- Covers the foam filter over a vacuum motor's intake, and keeps a dust bag from choking it.
- Datum: the floor of the bag chamber, on the intake's axis; z up.
- Intake: a 38 mm grille in the floor, with about 860 mm² open.
- Filter: foam disc 65 mm across and 8 mm thick, lying on the floor.
- Collar on the floor round both: bore 70 mm, 10 mm high.
- Bag: its underside rests at z 15, on this part and on ribs outside the collar. A full 3 l bag weighs about 1 kg, and suction pulls it down.
- The owner lifts the part out to clean the filter.
- 100,000 a year.

I make it a shallow cup in ABS, from a plain two-plate mould. Its rim is 69.4 mm across at the foot, so it drops into the collar with 0.3 mm of play all round and lifts out without tools. The top spans z 8 to 10, just over the filter, which it holds in place without crushing it.

Twelve slots widen outward from the middle and leave about 1,480 mm² open, 1.7 times the grille, so the screen isn't the narrowest place.

A bag lying flat on those slots would shut them. Six ribs, 1.5 mm thick, stand on the lands between slots and rise to z 15 with a small post at the centre. They hold the bag 5 mm off the top, so that air reaches the slots from all round.

CAD program (CadQuery, mm):

```python
"""Fan screen."""

from math import acos, cos, sin
import cadquery as cq

DRAFT = 0.55

SCREEN_H = 15
SCREEN_RIM = 10


def link(a, ra, b, rb):
    """Two circles on the x axis and the tangents between them."""
    spread = acos((ra - rb) / (b - a))
    c, s = cos(spread), sin(spread)
    return (
        cq.Workplane("XY", origin=(0, 0, 8))
        .moveTo(a + ra * c, ra * s)
        .threePointArc((a - ra, 0), (a + ra * c, -ra * s))
        .lineTo(b + rb * c, -rb * s)
        .threePointArc((b + rb, 0), (b + rb * c, rb * s))
        .close()
    )


def around(tool, count, start=0):
    """Copies of the tool turned about z."""
    return (
        cq.Workplane("XY")
        .polarArray(0, start, 360, count)
        .eachpoint(lambda loc: tool.val().moved(loc))
    )


def make_fan_screen():
    body = (
        cq.Workplane("XZ")
        .polyline([(32.9, 0), (34.7, 0), (34.6, SCREEN_RIM), (0, SCREEN_RIM), (0, 8), (32.8, 8)])
        .close()
        .revolve(360, (0, 0, 0), (0, 1, 0))
        .faces(">Z")
        .edges()
        .fillet(1)
    )

    slot = link(11, 1.3, 26, 4.5).extrude(SCREEN_RIM - 8)
    body = body.cut(around(slot, 12))

    # these hold the bag off, so that air comes from all round it
    rib = (
        cq.Workplane("XY", origin=(0, 0, 9))
        .center(33 / 2, 0)
        .rect(33, 1.5)
        .extrude(SCREEN_H - 9, taper=DRAFT)
    )
    hub = cq.Workplane("XY", origin=(0, 0, 9)).circle(4 / 2).extrude(SCREEN_H - 9, taper=DRAFT)
    return body.union(around(rib, 6, 15)).union(hub)


result = make_fan_screen()
```
